Paint leaves a robot's tank through this fitting and runs straight down to the pump. Heights count from the top of the tank's floor.

- Tank floor: stainless sheet, 4 mm thick, with a 32.3 mm hole. The joint must be tight for good.
- Suction hose: 32 mm bore, 90 mm long, held by a worm-drive clip on each end.
- The pump's inlet spigot stands below on the same axis, from -70 to -140 mm. To free the pump, the hose is slid all the way down this spigot, and must then be clear of the fitting.
- Strainer: dropped in from above, with a tail 25.8 mm across and 14 mm long.
- Flow: 5 L/min of water-based paint or putty.
- One a robot, 150 a year.

Slid right down, the 90 mm hose ends at -140 + 90 = -50 mm. The fitting must end above that, and I stop it at -40, which leaves 10 mm of air. Below the 4 mm floor there are then 36 mm of tail, room for the hose and its clip.

It is turned from 304, because it lies in water-based paint and is welded to a stainless floor. The outside is 32 mm, to suit hose and hole, and narrows to 30 over the last 2 mm so that the hose starts easily.

A collar 40 mm across and 3 mm thick rests on the floor. It sets the height, covers the hole's edge and gives the weld a seat. The 3 mm of paint that it holds back has to leave by the tank's drain.

The bore is 26 mm and takes the strainer's tail with 0.2 mm of play. At 5 L/min paint moves through it at only 0.16 m/s, which suits thick putty.

The model, in CadQuery:

```python
"""Tank outlet."""

import cadquery as cq

OUTLET_D = 32
OUTLET_BORE = 26
OUTLET_L = 40


def turned(points):
    """A body of revolution about z from (diameter, z) points."""
    return (
        cq.Workplane("XZ")
        .polyline([(d / 2, z) for d, z in points])
        .close()
        .revolve(360, (0, 0, 0), (0, 1, 0))
    )


def make_tank_outlet():
    return turned([
        (OUTLET_BORE, 3),
        (OUTLET_D + 8, 3),
        (OUTLET_D + 8, 0),
        (OUTLET_D, 0),
        (OUTLET_D, 2 - OUTLET_L),
        (OUTLET_D - 2, -OUTLET_L),
        (OUTLET_BORE, -OUTLET_L),
    ])


result = make_tank_outlet()
```
